Design the slanting brace of a welded truss that forms the frame of a deep-sea rover. It joins two parallel round chords of 6061 aluminium, 50.8 mm in diameter, whose axes lie 240 mm apart, and its ends are offset by 186 mm along them. The worst lift by the ship's crane puts 5.3 kN through it, as tension or compression. The truss goes down to 6,000 m in seawater and gets no heat treatment after welding. Forty-eight are needed a year.

Between the chords' axes the brace spans √(186² + 240²) = 304 mm and leans 37.8° from square. I use 6061 tube, 19.05 mm with a 1.6 mm wall, to weld to chords of the same alloy. Its 88 mm² carry 5.3 kN at 60 MPa, which the softened metal at the welds, good for about 100 MPa, still bears. Buckling is far off: with pinned ends over the full span Euler's formula gives 25 kN, but at 240 MPa the tube already yields at 21 kN, so Johnson's formula for short struts applies. It gives about 17 kN, three times the load.

The tube is sawn and both ends are coped to the chord's 25.4 mm radius at that lean, so the weld has a close gap all round. A 4 mm hole through both walls at mid-length floods the tube; welded shut, it would face 610 bar. The hole raises the stress there to 71 MPa, well away from the welds, where the metal keeps its full temper.

The model, in build123d:

```python
"""Diagonal."""

import math
from build123d import *

LOW_Z, TOP_Z = 655, 895  # the chords' axes above the floor
DEPTH = TOP_Z - LOW_Z
CHORD_D = 50.8
CHORD_R = CHORD_D / 2
BRACE_D, BRACE_WALL = 19.05, 1.6
BRACE_RUN = 186  # of a diagonal, along the chord
BRACE_LEAN = math.degrees(math.atan2(BRACE_RUN, DEPTH))
BRACE_SPAN = math.hypot(BRACE_RUN, DEPTH)
BRACE_FLOOD_D = 4


def ring_section(outside, bore, plane=Plane.XY):
    with BuildSketch(plane, mode=Mode.PRIVATE) as section:
        Circle(outside / 2)
        Circle(bore / 2, mode=Mode.SUBTRACT)
    return section.sketch


span = BRACE_SPAN
lean = BRACE_LEAN

with BuildPart() as tube:
    extrude(ring_section(BRACE_D, BRACE_D - 2 * BRACE_WALL, Plane.YZ), amount=span / 2 - BRACE_D / 2, both=True)
    with Locations((-span / 2, 0, 0), (span / 2, 0, 0)):
        Cylinder(CHORD_R, 4 * CHORD_D, rotation=(0, lean, 0), mode=Mode.SUBTRACT)
    Hole(BRACE_FLOOD_D / 2, BRACE_D)

result = tube.part
```
